Carries two floodlights under an aircraft's nose. Datum: the aircraft's middle on the ground; forward is -y.

- Lamps: 22 x 22 x 12 mm, 11 g, 3 W each. They look forward from x ±59, z 609, with their faces near y -392.
- Nose: its level floor is at z 617 and begins at y -372. From there its front slopes up to y -392 at z 632.
- Holes of 3.4 mm in the floor at x ±59: y -366 for each lead, y -357 for a 2.9 mm screw from inside, reaching 8 mm below the floor.
- A tilting camera needs 55 mm round its axis (y -437, z 656), between x ±41.
- Rain, spray and landing shocks of about 15 g.
- 120 a year.

The loads are tiny: 11 g at 15 g is under 2 N per lamp. The shape is awkward, because each housing must follow the nose's slope and hide a lead. At 120 a year I print it in PA12 powder, in one piece, with no tool.

Each housing is 28 mm wide, with a 22.3 mm square pocket for a glued lamp and 2.85 mm of wall at the sides. Its top is cut to the nose's form, with 0.3 mm of play fore and aft at the slope. Behind the lamp a chamber leads up to the hole in the floor, so the lead never runs outside. Rain and spray creep in through the gap at the slope, and in a closed chamber they would stay round the lead. So a 6 mm hole drains each chamber down through its 3 mm floor, at x ±59, y -370. Under a 3 mm hole a hanging drop can hold up about 9 mm of water, which is 6 mm above the chamber's floor; under 6 mm it holds about 3 mm, which is level with it.

A 12 mm boss behind each housing takes the screw in a 2.3 mm pilot hole, 9.5 deep. A bar of 6 x 10 mm joins the two housings and keeps them in line; it stays 69 mm from the tilt axis. Small cheeks, studs and round heads dress the bar. The cheeks come nearest to the axis, at 58 mm, and clear the camera's sweep by 3 mm.

The model, in FreeCAD:

```python
"""Lamp bar. Two housings for the floodlights under the nose, and the bar between them."""

import FreeCAD as App
import Part
from FreeCAD import Vector
from math import radians, tan

PILOT = {2.2: 1.7, 2.9: 2.3}  # for thread-forming screws in nylon
DRAFT = tan(radians(1))
SIGNS = (1, -1)
DOWN = Vector(0, 0, -1)
FORE = Vector(0, -1, 0)
ARCH_R = 54
NOSE_ROWS = [(617, -372, 88, 110, -352), (632, -392, 101, 136, -366), (680, -410, 116, 154, -378), (683, -414.5, 119.8, 159.3, -380), (700.5, -415, 120, 160, -380)]  # height, front, its half width, cheek x and y
NOSE_REAR = -286
NOSE_REAR_X = 72
CAMERA_BAY_Y = -388
FLOOD, FLOOD_X, FLOOD_Y, FLOOD_Z, FLOOD_LEAD_Y, FLOOD_SCREW_Y = 22, 59, -392, 609, -366, -357
FLOOD_DRAIN, FLOOD_DRAIN_Y = 6, -370  # wide enough that a hanging drop doesn't stop it


def pad(xs, ys, zs):
    """A block between two x, two y and two z."""
    size = [abs(b - a) for a, b in (xs, ys, zs)]
    return Part.makeBox(*size, Vector(min(xs), min(ys), min(zs)))


def boss(point, d, length, way=DOWN):
    return Part.makeCylinder(d / 2, length, Vector(*point), way)


def both_sides(*half):
    """An outline from its right half."""
    return [*half, *((-x, y) for x, y in reversed(half))]


def outline(points, z):
    """A closed wire through the points at height z."""
    corners = [Vector(x, y, z) for x, y in points]
    return Part.makePolygon(corners + corners[:1])


def nose_plan(row, inset):
    _, front, half, x, y = row
    rear = NOSE_REAR - DRAFT * (NOSE_ROWS[-1][0] - row[0]) - inset
    return both_sides((half - inset / 3, front + 1.3 * inset), (x - 2 * inset, y), (NOSE_REAR_X - inset / 2, rear))


def nose_form(inset):
    """An open tub that draws off the mould downward, with a bay for the camera."""
    floor, top = NOSE_ROWS[0][0], NOSE_ROWS[-1][0]
    rows = []
    for row in NOSE_ROWS:
        z = row[0] + (inset if row[0] == floor else inset / 2)
        rows.append(outline(nose_plan(row, inset), z))
    bay = []
    for z in (floor - 1, top + 2):
        more = DRAFT * (top - z) + inset
        bay.append(outline(both_sides((ARCH_R + more, -450), (ARCH_R + more, CAMERA_BAY_Y + more)), z))
    return Part.makeLoft(rows, True, True).cut(Part.makeLoft(bay, True, True))


floor, half = NOSE_ROWS[0][0], FLOOD / 2 + 0.15

solids = []
for a in SIGNS:
    solids.append(pad((a * (FLOOD_X - 14), a * (FLOOD_X + 14)), (FLOOD_Y, FLOOD_LEAD_Y + 4), (FLOOD_Z - 14, FLOOD_Z + 18)))
    solids.append(boss((a * FLOOD_X, FLOOD_SCREW_Y, floor), 12, 11))
solids.append(pad((-FLOOD_X, FLOOD_X), (FLOOD_Y + 2, FLOOD_Y + 8), (FLOOD_Z - 14, FLOOD_Z - 4)))
solids += [boss((a * x, FLOOD_Y + 5, FLOOD_Z - 14), 5, 3) for a in SIGNS for x in (24, 49)]  # studs
for a in SIGNS:  # a cheek beside each housing, and a round head next to it
    solids.append(pad((a * 22, a * (FLOOD_X - 14)), (FLOOD_Y + 2, FLOOD_Y + 5), (FLOOD_Z - 4, FLOOD_Z + 11)))
    solids.append(pad((a * 30, a * (FLOOD_X - 14)), (FLOOD_Y + 0.5, FLOOD_Y + 2), (FLOOD_Z - 11, FLOOD_Z + 11)))
    solids.append(boss((a * 26, FLOOD_Y + 2, FLOOD_Z + 2), 5.5, 2, FORE))
bar = solids[0].multiFuse(solids[1:]).removeSplitter()

bar = bar.cut(nose_form(0).translated(Vector(0, -0.3, 0)))
for a in SIGNS:
    bar = bar.cut(pad((a * FLOOD_X - half, a * FLOOD_X + half), (FLOOD_Y, FLOOD_Y + 12), (FLOOD_Z - half, FLOOD_Z + half)))
    bar = bar.cut(pad((a * FLOOD_X - 9, a * FLOOD_X + 9), (FLOOD_Y + 12, FLOOD_LEAD_Y + 2.5), (FLOOD_Z - 11, floor)))
    bar = bar.cut(boss((a * FLOOD_X, FLOOD_SCREW_Y, floor), PILOT[2.9], 9.5))
    bar = bar.cut(boss((a * FLOOD_X, FLOOD_DRAIN_Y, FLOOD_Z), FLOOD_DRAIN, FLOOD))  # from the chamber out through its floor

result = bar.removeSplitter()
Part.show(result)
```
